We need the front wall of a robot's electronics bay. It holds up the deck and helps spread the front casters' load into the base plate. Origin: top of the base plate, midway between the drive wheels; nose toward -y; mm.

The 8 mm steel base plate is at z 0 and the deck's underside at z 187. Caster stems, M12, come up at (±202.5, -305) and end at z 22. Steel side rails butt against the wall's rear face at y -270, their outer faces at x ±212. M8 screws come down through the deck at (±202, -249).

The deck's load, with a push high on the robot, puts up to 1 kN on this wall. Leads must pass forward from the bay, and hands must reach in. Keep within 230 of the centreline. It works in dry rooms; build 300 a year.

A Z section does all three jobs in one piece: a foot forward over the casters, an upright wall, and a flange back under the deck. It is 3 mm S235, laser cut and bent twice, and welds to the plate and rails.

The foot runs to y -327, so it doubles the base plate round both caster stems, which pass through 12.5 mm holes. It is 448 mm wide there, and 432 mm wide higher up.

Two windows of 160 x 140 mm let leads and hands through. They leave posts of 34, 44 and 34 mm. Under 1 kN those 336 mm² see 3 MPa of plain compression. But the deck's screws stand over the outer posts, 22.5 mm behind the wall's middle. If those two carry it all, half each, their 204 mm² see 5 MPa, and the lever bends them: 22.5 N m on 102 mm³ is 221 MPa, if the rails give no help. The sum, 226 MPa, is only just under the 235 MPa at which S235 yields, so the wall can afford the openings only because the rails, welded to the outer posts, stiffen them.

The flange has 10.5 mm holes that centre M8 weld nuts, so no spanner has to be held under the deck.

The model, in CadQuery:

```python
"""Bulkhead."""

import cadquery as cq

CASTER_SPAN = 305
CASTER_TRACK = 405
STEEL = 3  # sheet thickness
FLOOR_Z = 150
FLOOR_T = 8
DECK_Z = 345
FLOOR_TOP = FLOOR_Z + FLOOR_T
FRAME_X = 212
FRAME_Y = 273
DECK_BOLT = (202, FRAME_Y - 24)
WELD_NUT_HOLE = 10.5
CLEAR = {3: 3.4, 4: 4.5, 5: 5.5, 6: 6.6, 8: 9, 10: 10.5, 12: 12.5}  # clearance holes
BEND_RADIUS = 3  # inside of the bends

track = CASTER_TRACK
openings = cq.Sketch().rarray(204, 1, 2, 1).rect(160, 140).reset().vertices().fillet(20)

y, height = -FRAME_Y, DECK_Z - FLOOR_TOP
near = cq.selectors.NearestToPointSelector

# folded sheet: foot, upright and top flange
wall = (
    cq.Workplane("YZ")
    .polyline([
        (-CASTER_SPAN - 22, 0),
        (y + STEEL, 0),
        (y + STEEL, height - STEEL),
        (y + STEEL / 2 + 38, height - STEEL),
        (y + STEEL / 2 + 38, height),
        (y, height),
        (y, STEEL),
        (-CASTER_SPAN - 22, STEEL),
    ])
    .close()
    .extrude(FRAME_X + 12, both=True)
    .edges(near((0, y, STEEL)) + near((0, y + STEEL, height - STEEL)))
    .fillet(BEND_RADIUS)
    .edges(near((0, y + STEEL, 0)) + near((0, y, height)))
    .fillet(BEND_RADIUS + STEEL)
)

# outline seen from the front, wider at the foot
half = [(FRAME_X + 12, 0), (FRAME_X + 12, 20), (FRAME_X + 4, 30), (FRAME_X + 4, height)]
outline = half + [(-u, v) for u, v in reversed(half)]
wall = wall.intersect(cq.Workplane("XZ").polyline(outline).close().extrude(400))

# windows
wall = wall.cut(cq.Workplane("XZ", origin=(0, 0, 93)).placeSketch(openings).extrude(400))

# caster bolts in the foot
wall = wall.cut(
    cq.Workplane("XY")
    .pushPoints([(-track / 2, -CASTER_SPAN), (track / 2, -CASTER_SPAN)])
    .circle(CLEAR[12] / 2)
    .extrude(STEEL)
)

# weld nuts in the top flange
wall = wall.cut(
    cq.Workplane("XY", origin=(0, 0, height))
    .pushPoints([(-DECK_BOLT[0], -DECK_BOLT[1]), (DECK_BOLT[0], -DECK_BOLT[1])])
    .circle(WELD_NUT_HOLE / 2)
    .extrude(-STEEL)
)

result = wall
```
